- Carries the main circuit board of a window opener over its stored chain, and keeps wires off chain and metal housing.
- Datum: x from the gear case's end; y outdoors and z up from the housing's centre line.
- Housing inside: 26.4 x 40.4 mm, corners R2.2. The unit slides in lengthwise, gear case last.
- Below: a rail flange, top z = -6, outdoor edge y = 9.3, 1.6 mm thick. A 2.2 mm screw comes up through it at (100, 3.5).
- Motor and plug reach in to x = 40.6; the motor's side lies at y = 12.95, its underside at z = -3.
- Board: 72 x 22 mm from x = 57, underside z = 0.6, 2.2 mm screws at (61, 7.7) and (125, -7). Plugs are pushed on from above.
- The next carrier starts at x = 130.
- 3 A from a lithium pack: UL 94 V-0.
- 20,000 a year.

The carrier needs a floor, side walls and screw bosses, all drawn one way, so it is a simple moulding. ABS in a V0 grade meets the fire rating only down to the thickness for which it is listed, often 1.5 mm. The walls and the leg thin to 1.1 mm at their edges, so the grade, ABS or PC-ABS, must be listed V-0 at 1 mm.

It is 129.8 mm long, with a 1.5 mm floor on the rail's flange. The front wall runs almost the full length. The rear wall starts only 42 mm in, since the motor leaves no room for it beside the housing.

Both walls rise to z = 19, into the housing's upper corners, and a leg runs down to its floor. The unit thus can hardly lift, whichever way up it is held. The leg passes 0.1 mm outside the flange's edge and lines the carrier up.

Two 4.6 mm bosses with 1.8 mm pilot holes hold the board. Three 2 mm props support it when plugs are pushed in.

The end that enters the housing first is tapered at its corners. Walls have 0.6° draft, bosses 1°.

The part in build123d (millimetres):

```python
"""Board carrier. Origin: on the housing's centre line, at the carrier's own end, 0.1 mm beyond the gear case's end.

DRIVE_X, MAIN_PCB_X and CARRIER_SCREW_XS count from the opener's cable end, 98 mm before the gear case's end.
"""

import math
from build123d import *

BAR_H, BAR_D, BAR_R = 46, 32, 5  # sleeve and caps
SLEEVE_WALL, SLIDE_GAP = 1.2, 0.3
HOUSING_H, HOUSING_D, HOUSING_R = (size - n * (SLEEVE_WALL + SLIDE_GAP) for size, n in ((BAR_H, 2), (BAR_D, 2), (BAR_R, 1)))
HOUSING_WALL = 1.3
ROOM_Z = HOUSING_H / 2 - HOUSING_WALL
ROOM_Y = HOUSING_D / 2 - HOUSING_WALL
FIT = 0.25
DRAFT = 0.6
DRIVE_X = 54
CASE_Y = ROOM_Y - FIT
DECK_X1 = 44
DECK_Z = -6
SPINE_Y = 9.3
CARRIER_SCREW_XS, CARRIER_SCREW_Y = (198, 372), 3.5  # the second is the next carrier's
TRAY_T, TRAY_TOP, TRAY_LEAD_IN, LEG_Y = 1.5, 19, 0.5, SPINE_Y + 0.1  # the walls reach the housing's corners, and hold the rail down either way up
TRAY_FLOOR = DECK_Z + TRAY_T
BOARD_TRAY_X, BOARD_TRAY_L, MOTOR_BAY = DRIVE_X + DECK_X1 + 0.1, 129.8, 42
MAIN_PCB_X = 155
MAIN_PCB_Z = 0.6
MAIN_HOLES = ((4, 7.7), (68, -7))
PILOT_D = 1.8
SCREW_BOSS_D = 4.6
MAIN_PROPS = ((14, -9), (36, 0), (58, 8))
CUT = Mode.SUBTRACT
UP = (Align.CENTER, Align.CENTER, Align.MIN)


def slope(degrees):
    return math.tan(math.radians(degrees))


def oblong(u0, u1, v0, v1, radius=0.0):
    with BuildSketch() as outline:
        with Locations(((u0 + u1) / 2, (v0 + v1) / 2)):
            if radius > 0:
                RectangleRounded(u1 - u0, v1 - v0, radius)
            else:
                Rectangle(u1 - u0, v1 - v0)
    return outline.sketch


def block(u0, u1, v0, v1, w0, w1, draft=0.0, radius=0.0, on=Plane.XY, mode=Mode.ADD):
    """A pad or pocket that has these sizes at height w0 over the plane, and narrows by its draft toward w1."""
    less = abs(w1 - w0) * slope(draft)
    root = oblong(u0, u1, v0, v1, radius)
    end = oblong(u0 + less, u1 - less, v0 + less, v1 - less, radius and max(radius - less, 0.2))
    return loft([on.offset(w0) * root, on.offset(w1) * end], ruled=True, mode=mode)


def post(at, d, w0, w1, draft=0.0, on=Plane.XY, mode=Mode.ADD):
    """A boss or hole of diameter d at height w0 over the plane, which narrows by its draft toward w1."""
    root = Plane(on.from_local_coords((*at, w0)), z_dir=on.z_dir * math.copysign(1, w1 - w0))
    with Locations(root):
        if draft:
            return Cone(d / 2, d / 2 - abs(w1 - w0) * slope(draft), abs(w1 - w0), align=UP, mode=mode)
        return Cylinder(d / 2, abs(w1 - w0), align=UP, mode=mode)


def carrier(length, rear_wall_from):
    """A floor over the chain. It is screwed on the rail's flange, whose edge lines up its leg; its far end is tapered to lead into the housing."""
    with BuildPart() as tray:
        block(0, length, -CASE_Y, CASE_Y, DECK_Z, TRAY_FLOOR, 1)
        block(0.2, length - 0.2, 0.05 - CASE_Y, TRAY_T + 0.15 - CASE_Y, TRAY_FLOOR, TRAY_TOP, DRAFT)
        block(rear_wall_from + 0.2, length - 0.2, CASE_Y - TRAY_T - 0.15, CASE_Y - 0.05, TRAY_FLOOR, TRAY_TOP, DRAFT)
        block(1, length - 1, LEG_Y, LEG_Y + TRAY_T - 0.1, DECK_Z, -ROOM_Z, DRAFT)
        with BuildSketch(Plane.XZ):
            Polygon((length - 4, TRAY_TOP), (length, TRAY_TOP - 2), (length, TRAY_TOP), align=None)
            Polygon((length - 5, -ROOM_Z), (length, -ROOM_Z), (length, 2 - ROOM_Z), align=None)
        extrude(amount=CASE_Y, both=True, mode=CUT)
        for side in (1, -1):
            with BuildSketch(Plane.XY.offset(DECK_Z)):
                Polygon(*[(length - x, side * (CASE_Y - y)) for x, y in ((3, 0), (0, 0), (0, TRAY_LEAD_IN))][::-side], align=None)
            extrude(amount=TRAY_TOP - DECK_Z, taper=-DRAFT, mode=CUT)
    return tray.part


x0, screw = MAIN_PCB_X - BOARD_TRAY_X, (CARRIER_SCREW_XS[0] - BOARD_TRAY_X, CARRIER_SCREW_Y)
with BuildPart() as tray:
    add(carrier(BOARD_TRAY_L, MOTOR_BAY))
    for x, y in MAIN_HOLES:
        post((x0 + x, y), SCREW_BOSS_D, TRAY_FLOOR, MAIN_PCB_Z, 1)
        post((x0 + x, y), PILOT_D, MAIN_PCB_Z, DECK_Z + 1, mode=CUT)
    for x, y in MAIN_PROPS:
        post((x0 + x, y), 2, TRAY_FLOOR, MAIN_PCB_Z, 1)
    post(screw, SCREW_BOSS_D, TRAY_FLOOR, MAIN_PCB_Z - 1, 1)
    post(screw, PILOT_D, DECK_Z, MAIN_PCB_Z, mode=CUT)

result = tray.part
```
